Please design the housing for a small strain wave gear in a robot's elbow. It centres the gear, supports the output shaft's bearing and holds the grease.

The datum is the rear face of a 7 mm thick cast bulkhead; plus is forward. The bulkhead has a Ø30 bore and six M2.5 threads on Ø35. The room behind it is Ø42.6. The shaft's sealed bearing, 20 x 27 x 4, lies from 2 to 6; the shaft is already located endways at its front. The gear's cup, Ø28 behind a Ø17.8 boss 2.2 mm long, reaches from 0 backward and flexes as it turns. Its rigid ring, Ø40 x 5 with six holes on Ø35, has its front face at −14.5, and its last 3 mm must stay free for the motor's plate. Long screws from behind clamp everything to the bulkhead. The peak torque is 11 N m. 600 a year.

Ring and bearing must share one axis, or the gear runs rough. So this is one turned piece of 6061-T6 tube, with ring seat and bearing bore cut in the same chucking.

A nose, 6.5 mm long, centres it in the bulkhead's Ø30 bore. The shaft's bearing sits inside that nose, in a bore with 0.01 mm of play: it can slide, as the shaft is held endways elsewhere. The nose is then 1.5 mm thick.

The body is Ø42, with 0.3 mm to the room all round. Its Ø29.4 bore leaves the cup 0.7 mm to flex. At the back, a lip covers the first 2 mm of the rigid ring and centres it at Ø40. Liquid gasket seals that joint.

Six 2.9 mm holes let the long screws through, with about 1.3 mm of wall toward the grease. The peak torque comes to 11 / 0.0175 = 630 N on their circle, about 105 N per screw, which the clamped faces carry by friction.

The part in OpenSCAD (millimetres):

```openscad
/* Forearm gear case. Its nose centres it in the bulkhead, and the shaft's sealed bearing floats in that nose; it meets the rigid ring in liquid gasket.

z runs forward, and the bulkhead's rear face, the brief's datum, is at z = -1: every height here is 1 less than the brief's. */

$fn = 96;
eps = 0.01;

PLAY = 0.02;  // taken off every spigot
SEAT = 0.01;  // play of a bearing ring that slides on, and interference of one that is pressed
CLEAR_2_5 = 2.9;

SIZE_11_RING_D = 40;
SIZE_11_RING_PCD = 35;
SIZE_11_RING_COUNT = 6;
SIZE_11_CUP_D = 28;
SIZE_11_CUP_LENGTH = 14.5;

TWIST_SEAT = -1;
TWIST_BULKHEAD = 7;
TWIST_NOSE_D = 30;
TWIST_CASE_D = 42;
TWIST_LIP = 2;
TWIST_CUP_Z = -1;
TWIST_SCREW_START = 45;
TWIST_RING_Z = TWIST_CUP_Z - SIZE_11_CUP_LENGTH;
SUPPORT_BEARING = [20, 27, 4];

TWIST_R = TWIST_CASE_D / 2;
TWIST_RING_R = SIZE_11_RING_D / 2;
TWIST_NOSE_R = (TWIST_NOSE_D - PLAY) / 2;
TWIST_NOSE_END = TWIST_SEAT + TWIST_BULKHEAD - 0.5;
TWIST_BORE_R = (SUPPORT_BEARING[1] + SEAT) / 2;
TWIST_CUP_R = SIZE_11_CUP_D / 2 + 0.7;
TWIST_CASE_BACK = TWIST_RING_Z - TWIST_LIP;

// (radius, z) points, to be revolved about Z
TWIST_CASE_SECTION = [
    [TWIST_BORE_R, TWIST_NOSE_END],
    [TWIST_NOSE_R - 0.5, TWIST_NOSE_END],
    [TWIST_NOSE_R, TWIST_NOSE_END - 0.5],
    [TWIST_NOSE_R, TWIST_SEAT],
    [TWIST_R - 0.5, TWIST_SEAT],
    [TWIST_R, TWIST_SEAT - 0.5],
    [TWIST_R, TWIST_CASE_BACK],
    [TWIST_RING_R + 0.3, TWIST_CASE_BACK],
    [TWIST_RING_R, TWIST_CASE_BACK + 0.3],
    [TWIST_RING_R, TWIST_RING_Z],
    [TWIST_CUP_R, TWIST_RING_Z],
    [TWIST_CUP_R, TWIST_CUP_Z - 1.5],
    [TWIST_BORE_R, TWIST_CUP_Z - 0.3]
];

module screw_holes() {
    for (k = [0 : SIZE_11_RING_COUNT - 1])
        rotate([0, 0, TWIST_SCREW_START + 360 * k / SIZE_11_RING_COUNT])
            translate([SIZE_11_RING_PCD / 2, 0, TWIST_RING_Z - eps])
                cylinder(d = CLEAR_2_5, h = TWIST_SEAT - TWIST_RING_Z + 2 * eps);
}

difference() {
    rotate_extrude()
        polygon(TWIST_CASE_SECTION);
    screw_holes();
}
```
